- Rear roof and tail of an outdoor patrol robot; sheds rain off the electronics. Datum: floor, midway between the wheels; x left, y rear, z up, mm.
- Hood: meets it at y = 17; its tongues are screwed down at (±44, 26), z = 410.
- Side panels: meet it along (y, z) = (38, 404), (87, 347), (27, 266).
- Hatch: opening 104 × 156 round (0, 0), M3 screws at (±30, 87).
- M3 screws from below: floor plate (±143, 62), z = 257; rear panel (±72, 318), z = 331.
- Mast, 44 wide, passes the roof from y = 164 to 248.
- Antennas: 6.35 studs at (±53, 219), seat z = 399.
- Stop switch: 22 neck, 29.5 collar, at (0, 285), seat z = 374; struck by hand.
- Steering pod covers: from x = ±138 outward, y = 169 to 271, rising to z = 370.
- Sun and rain; 60 a year.

A large curved skin with many fixing points, 60 times a year, is a job for printing; a mould wouldn't pay. It is ASA for the sunlight, printed tail up on supports, then filled and painted.

The wall is 3 mm. Bosses and feet grow from it to each fixing point, with eight M3 heat-set inserts, so the shell can come off for service without wearing its threads. Under the hood's tongues the lugs are 12 mm thick, deep enough for an insert. The seam to the hood is 0.6 mm.

The stop switch needs the strongest place. Its panel is 4 mm thick on a 38 mm boss with a 32 mm bore. The 29.5 mm collar bears close to the boss's wall, so a blow goes into the wall and hardly bends the panel. In front the sloping roof passes up to about 5 mm above the panel, so there the wall runs from z = 370 up into the roof. Without it a third of the panel's rim would hang free and rain could run in through the gap. The mast's opening ends 1 mm ahead of this wall, so the wall carries a blow in front round to the roof at its sides.

The antennas' seats are cut level at z = 399, but the roof falls to about z = 397 under the rear outer edge of each 10 mm foot, which on the roof alone would bear on little more than half its ring. So a 16 mm boss stands up to z = 399 all round each stud and carries the whole foot.

Over the wheels the edge is cut away at z = 354, where the flank has drawn in far enough to leave about 20 mm to the pod covers. A raised lip runs along the front of each arch.

CAD program (build123d, mm):

```python
"""Tail shell."""

import math
from functools import cache
from build123d import *

def pairs(*points):
    return [(i * x, y) for x, y in points for i in (1, -1)]


INSERT_D, INSERT_L = 4, 6  # M3 heat-set insert
PLATE_Z, PLATE_T, DECK_Z, DECK_T = 251, 6, 347, 4
PLATE_TOP, DECK_TOP = PLATE_Z + PLATE_T, DECK_Z + DECK_T
SHELL_SCREW_X = 143
TAIL_FOOT = 62
REAR_TOP = 331
REAR_SCREWS = pairs((72, 318))
WALL, SEAM, BELT_Z = 3, 0.6, 266
ROOF_Z, ROOF_FRONT, ROOF_BACK, PEAK_Y, SEAM_Y = 419, -102, 100, 160, 17
BODY_ROWS = [
    [(-362, 342, 76, 336, 136, 317, 137, 137, 3), (-303, 364, 76, 358, 135, 339, 138, 138, 3), (-220, 392, 75, 387, 123, 367, 140, 146, 3),
     (-155, 409, 73, 406, 112, 391, 150, 162, 4), (ROOF_FRONT, ROOF_Z, 73, ROOF_Z, 104, 405, 156, 172, 4)],
    [(ROOF_FRONT, ROOF_Z, 73, ROOF_Z, 104, 405, 156, 172, 4), (-35, ROOF_Z, 73, ROOF_Z, 99, 408, 157, 175, 4),
     (35, ROOF_Z, 73, ROOF_Z, 97, 408, 157, 175, 5), (ROOF_BACK, ROOF_Z, 73, ROOF_Z, 97, 405, 153, 173, 7)],
    [(ROOF_BACK, ROOF_Z, 73, ROOF_Z, 97, 405, 153, 173, 7), (130, 423, 61, 423, 92, 405, 147, 166, 9), (PEAK_Y, 429, 50, 429, 88, 402, 141, 155, 10)],
    [(PEAK_Y, 429, 50, 429, 88, 402, 141, 155, 10), (215, 405, 52, 403, 100, 378, 138, 142, 11),
     (275, 377, 56, 374, 116, 354, 134, 135, 9), (340, 346, 60, 344, 128, 332, 131, 131, 4)],
]
NOSE_PLAN = [(0, -354), (76, -349, 6), (135, -303, 6)]
TAIL_PLAN = [(0, 331), (105, 330, 8), (130, 316, 6)]
NOSE_END = -283
ARCH_Z = 354
PANEL_TOP = [(-208, ARCH_Z), (-208, 365), (-155, 386), (-108, 400), (-35, 403), (SEAM_Y, 404)]
SEAM_PLAN = [(126, -190), (114.4, -160), (106.4, -108), (101.2, -35), (98.4, 38), (126, 38)]
PANEL_BACK = [(38, 404), (87, 347), (27, BELT_Z)]
REAR_ARCH = [(92, BELT_Z), (158, 338), (188, ARCH_Z), (264, ARCH_Z), (286, REAR_TOP)]
SILL_Z = 222
FENDER_X = 156
ARCH_LIP = (6, 1)
HATCH_HOLE = (104, 156)
HATCH_SCREWS, LAP_SCREWS, LAP_Z = pairs((30, 87)), pairs((44, 26)), 410
ANTENNA_AT = pairs((53, 219))
ANTENNA_Z = 399
ANTENNA_D = 10
ANTENNA_HOLE = 6.5
STOP_Y, STOP_Z, STOP_HOLE, STOP_BOSS, STOP_PANEL = 285, 374, 22.3, 38, 4  # the stop button stands upright behind the mast
MAST_TOP = 534
MAST_W = 44
DOWN = (Align.CENTER, Align.CENTER, Align.MAX)


def outline(points):
    """A face through corners (x, y) or (x, y, radius)."""
    corners, runs = [Vector(*p[:2]) for p in points], []
    for k, p in enumerate(points):
        here = corners[k]
        back, ahead = ((corners[j % len(points)] - here).normalized() for j in (k - 1, k + 1))
        half = math.radians(back.get_angle(ahead)) / 2
        if len(p) > 2 and p[2]:
            cut = p[2] / math.tan(half)
            runs.append([here + back * cut, here + (back + ahead).normalized() * p[2] * (1 / math.sin(half) - 1), here + ahead * cut])
        else:
            runs.append([here])
    edges = []
    for run, following in zip(runs, runs[1:] + runs[:1]):
        edges += [Edge.make_three_point_arc(*run)] if len(run) == 3 else []
        edges.append(Edge.make_line(run[-1], following[0]))
    face = Face(Wire(edges))
    return face if face.normal_at().Z > 0 else -face


def both_sides(half):
    """The corners of the left half, followed by their mirror images."""
    return [*half, *[(-p[0], *p[1:]) for p in reversed(half) if p[0]]]


def inset(points, by, closed=True):
    """The corners of an anticlockwise outline, moved inward."""
    corners, out = [Vector(*p[:2]) for p in points], []
    for k, p in enumerate(points):
        sides = [(j - 1, j % len(points)) for j in (k, k + 1) if closed or 0 < j < len(points)]
        normals = [Vector(0, 0, 1).cross(corners[b] - corners[a]).normalized() for a, b in sides]
        moved = corners[k] + (normals[0] + normals[-1]) * (by / (1 + normals[0].dot(normals[-1])))
        out.append((moved.X, moved.Y, *p[2:]))
    return out


def level(z, points):
    return Plane.XY.offset(z) * outline(points)


def side_view(points, x=0):
    return Plane.YZ.offset(x) * outline(points)


def down(points, z):
    """Places on a face that looks up: holes and shanks go down from them."""
    return [Pos(x, y, z) for x, y in points]


def up(points, z):
    return [Pos(x, y, z) * Rot(180, 0, 0) for x, y in points]


def drill(places, d, depth):
    with Locations(*places):
        Cylinder(d / 2, depth, align=DOWN, mode=Mode.SUBTRACT)


def post(places, d, length):
    with Locations(*places):
        Cylinder(d / 2, length, align=DOWN)


def slab(x0, x1, y0, y1, z0, z1, mode=Mode.ADD):
    with Locations(((x0 + x1) / 2, (y0 + y1) / 2, (z0 + z1) / 2)):
        return Box(abs(x1 - x0), abs(y1 - y0), abs(z1 - z0), mode=mode)


def window(x, y, width, length, radius):
    return [(x + i * width / 2, y + j * length / 2, radius) for i, j in ((1, -1), (1, 1), (-1, 1), (-1, -1))]


def insert_holes(places):
    drill(places, INSERT_D, INSERT_L + 3)


REACH = 200  # beyond the widest place of the body


def body_section(row, depth):
    """The body's outline across one row, so far under the skin: crown, ridge, bevel, shoulder and flank."""
    y, crown, ridge_x, ridge_z, shoulder_x, shoulder_z, bulge, belt, blend = row
    foot = BELT_Z - 12 - depth
    half = [(belt, foot), (bulge, (shoulder_z + BELT_Z) / 2), (shoulder_x, shoulder_z), (ridge_x, ridge_z), (0, 2 * crown - ridge_z)]
    p = [Vector(x, y, z) for x, z in inset(both_sides(half), depth, False)]
    toward = lambda k, j: p[k] + (p[j] - p[k]).normalized() * blend
    curves = [(p[0], p[1], toward(2, 1)), (toward(2, 1), p[2], toward(2, 3)), (toward(2, 3), toward(3, 2)), (toward(3, 2), p[3], toward(3, 4))]
    curves += [(toward(3, 4), p[4], toward(5, 4)), *[[Vector(-q.X, y, q.Z) for q in c[::-1]] for c in curves[::-1]], (p[8], p[0])]
    return Wire([Edge.make_bezier(*c) for c in curves])


@cache
def body(depth=0.0):
    """The solid body so far under its skin, cut to the plan of nose and tail."""
    lofts = [Solid.make_loft([body_section(row, depth) for row in rows]) for rows in BODY_ROWS]
    nose, tail = NOSE_PLAN[-1], TAIL_PLAN[-1]
    half = [*NOSE_PLAN, (nose[0], NOSE_END + 4), (REACH, NOSE_END + 30), (REACH, tail[1] - 90), (tail[0], tail[1] - 20), *TAIL_PLAN[::-1]]
    plan = Solid.extrude(level(SILL_Z, inset(both_sides(half), depth)), (0, 0, MAST_TOP - SILL_Z))
    return (lofts[0].fuse(*lofts[1:]) & plan).solid()


def across(points, x0=-REACH, x1=REACH):
    """A side view's outline, drawn out across the body."""
    return Solid.extrude(side_view(points, x0), (x1 - x0, 0, 0))


def band(line, start, end, x0=-REACH):
    """A strip to the left of a line of the side view, drawn out across the body."""
    return across([*inset(line, start, False), *inset(line, end, False)[::-1]], x0)


def upright(points, z0, z1):
    return Solid.extrude(level(z0, points), (0, 0, z1 - z0))


def under_roof(places, d, height):
    """Bosses that grow from their faces up into the shell's wall."""
    return [Solid.make_cylinder(d / 2, height, Plane(p.position)) & body(WALL / 2) for p in places]


def shell_foot(y, side):
    """A foot on the main plate with its web to the flank."""
    foot = [(SHELL_SCREW_X - 6, PLATE_TOP), (FENDER_X - 1, PLATE_TOP), (FENDER_X - 1, BELT_Z + 1), (REACH, BELT_Z + 1), (REACH, 305), (SHELL_SCREW_X + 12, 305), (SHELL_SCREW_X - 6, 272)]
    return Solid.extrude(Plane.XZ.offset(-y - 6) * outline([(side * x, z) for x, z in foot]), (0, -12, 0)) & body(WALL - 0.5)


def hatch_opening():
    return upright(window(0, 0, *HATCH_HOLE, 12), ROOF_Z - 2 * WALL, MAST_TOP)


def seam_edge():
    """What squares off the roof's edge above each side panel."""
    # The edge would run out too thin to print
    return [upright([(side * x, y) for x, y in SEAM_PLAN], ARCH_Z + 15, ROOF_Z) for side in (1, -1)]


def tail_inserts():
    return up(REAR_SCREWS, REAR_TOP) + up(pairs((SHELL_SCREW_X, TAIL_FOOT)), PLATE_TOP) + down(HATCH_SCREWS, ROOF_Z) + down(LAP_SCREWS, LAP_Z)


tail, sky, front = TAIL_PLAN[0][1] + 20, ROOF_Z + 30, SEAM_Y + SEAM
with BuildPart() as shell:
    add(body())
    add(body(WALL), mode=Mode.SUBTRACT)
    add((body(-ARCH_LIP[1]) & band(REAR_ARCH[:3], -1, ARCH_LIP[0])) - body(WALL / 2))  # the lip of the wheel arch
    add(across([(front, sky), (front, PANEL_TOP[-1][1]), *PANEL_BACK, *REAR_ARCH, (tail, REAR_TOP), (tail, sky)]), mode=Mode.INTERSECT)
    add(seam_edge(), mode=Mode.SUBTRACT)
    add([shell_foot(TAIL_FOOT, side) for side in (1, -1)])
    add(under_roof(up(REAR_SCREWS, REAR_TOP), 10, 30) + under_roof(up(HATCH_SCREWS, ROOF_Z - 12), 10, 12))
    add(hatch_opening(), mode=Mode.SUBTRACT)
    for x, y in LAP_SCREWS:
        slab(x - math.copysign(6, x), x + math.copysign(18, x), front, y + 7, LAP_Z - 12, LAP_Z)
        slab(x + math.copysign(9, x), x + math.copysign(18, x), front, y + 7, LAP_Z, ROOF_Z - 1)
    add(upright(window(0, 212, MAST_W + 2, 106, 3), DECK_TOP, sky), mode=Mode.SUBTRACT)  # the mast passes through
    add(under_roof(up(ANTENNA_AT, ANTENNA_Z - 5), ANTENNA_D + 7, 15))
    post(down(ANTENNA_AT, ANTENNA_Z), ANTENNA_D + 6, 5)  # keeps the seats whole where the roof falls away
    drill(down(ANTENNA_AT, ANTENNA_Z), ANTENNA_HOLE, 12)
    drill(up(ANTENNA_AT, ANTENNA_Z), ANTENNA_D + 1, 12)
    stop = down([(0, STOP_Y)], STOP_Z)
    add(stop[0] * Cylinder(STOP_BOSS / 2, STOP_Z - DECK_TOP, align=DOWN, mode=Mode.PRIVATE) - body(WALL - 0.5))
    post(stop, STOP_BOSS - 1, STOP_PANEL)
    add(under_roof(up([(0, STOP_Y)], STOP_Z - STOP_PANEL), STOP_BOSS, 12))  # in front the boss's wall goes up into the roof
    drill(up([(0, STOP_Y)], STOP_Z), STOP_BOSS - 2 * WALL, 10)
    drill(down([(0, STOP_Y)], STOP_Z - STOP_PANEL), STOP_BOSS - 2 * WALL, 20)
    drill(stop, STOP_HOLE, STOP_PANEL)
    insert_holes(tail_inserts())

result = shell.part
```
